A tray feeder is a low box with a shaking tray on top. This part is one of the box's two long walls, and it holds the floor, the end covers and a small removable shelf together.

Heights from the floor's top face, lengths from the wall's middle:

- Floor: M3 screws from below at -110, 0 and 110, on a line 86 mm from the box's centreline.
- End covers: 2 mm sheet, inner faces at ±133, M3 screws at heights 8 and 36.
- Shelf outside, on one of each box's two walls: two thumb knobs with M4 x 8 studs through 2 mm sheet, at ±86, height 24.
- Box's outer face: 90 mm from the centreline. A moving cradle inside reaches 80 mm.
- The tray's frame is at height 48 and dips by 1.5 mm.
- Load: only covers and shelf, shaken near 66 Hz.

600 a year, indoors.

With threads needed on the bottom edge, both ends and the face, a solid bar is simpler than folded sheet with nuts. The question is its thickness. Between cradle and outer face there are 10 mm; 8 mm leaves 2 mm of air to the cradle and 2.5 mm of metal on each side of an M3 thread.

The height is 46 mm, so the dipping frame still clears it by 0.5 mm. The length is 266 mm, so the covers close flat on its ends.

I cut the blank by laser from 8 mm 6061 plate and tap the holes in a jig. Aluminium keeps the feeder light and holds these small threads well enough for covers. The M3 threads are 8 mm deep. The two M4 threads go right through, and since 6 mm of each stud enters, none sticks out toward the cradle. Anodising keeps the outside from marking.

The part in CadQuery (millimetres):

```python
"""Feeder side."""

import cadquery as cq

SIDES = (-1, 1)
PITCH = {2: 0.4, 2.5: 0.45, 3: 0.5, 4: 0.7, 5: 0.8, 6: 1.0}
FEEDER_L = 270
FEEDER_SIDE_T = 8
FEEDER_WALL_H = 46
COVER_T = 2
FEEDER_FLOOR_SCREW_YS, FEEDER_END_SCREW_ZS = (-110, 0, 110), (8, 36)
KNOB_Y = 86
KNOB_Z = 24


def tapped(workplane, points, size, thread):
    """Blind threads, with the core hole three pitches deeper."""
    core = round(size - PITCH[size], 1)
    threads = workplane.pushPoints(points).circle(size / 2).extrude(thread)
    cores = workplane.pushPoints(points).circle(core / 2).extrude(thread + 3 * PITCH[size])
    return threads.union(cores)


FEEDER_SIDE_L = FEEDER_L - 2 * COVER_T


def make_feeder_side():
    floor_screws = tapped(cq.Workplane("XY"), [(0, y) for y in FEEDER_FLOOR_SCREW_YS], 3, 8)
    end_screws = tapped(
        cq.Workplane("XZ", origin=(0, FEEDER_SIDE_L / 2, 0)),
        [(0, z) for z in FEEDER_END_SCREW_ZS],
        3,
        8,
    )
    knob_holes = (
        cq.Workplane("YZ")
        .pushPoints([(s * KNOB_Y, KNOB_Z) for s in SIDES])
        .circle(4 / 2)
        .extrude(FEEDER_SIDE_T / 2, both=True)
    )
    return (
        cq.Workplane("XY")
        .box(FEEDER_SIDE_T, FEEDER_SIDE_L, FEEDER_WALL_H, centered=(True, True, False))
        .cut(floor_screws)
        .cut(end_screws)
        .cut(end_screws.mirror("XZ"))
        .cut(knob_holes)
    )


result = make_feeder_side()
```
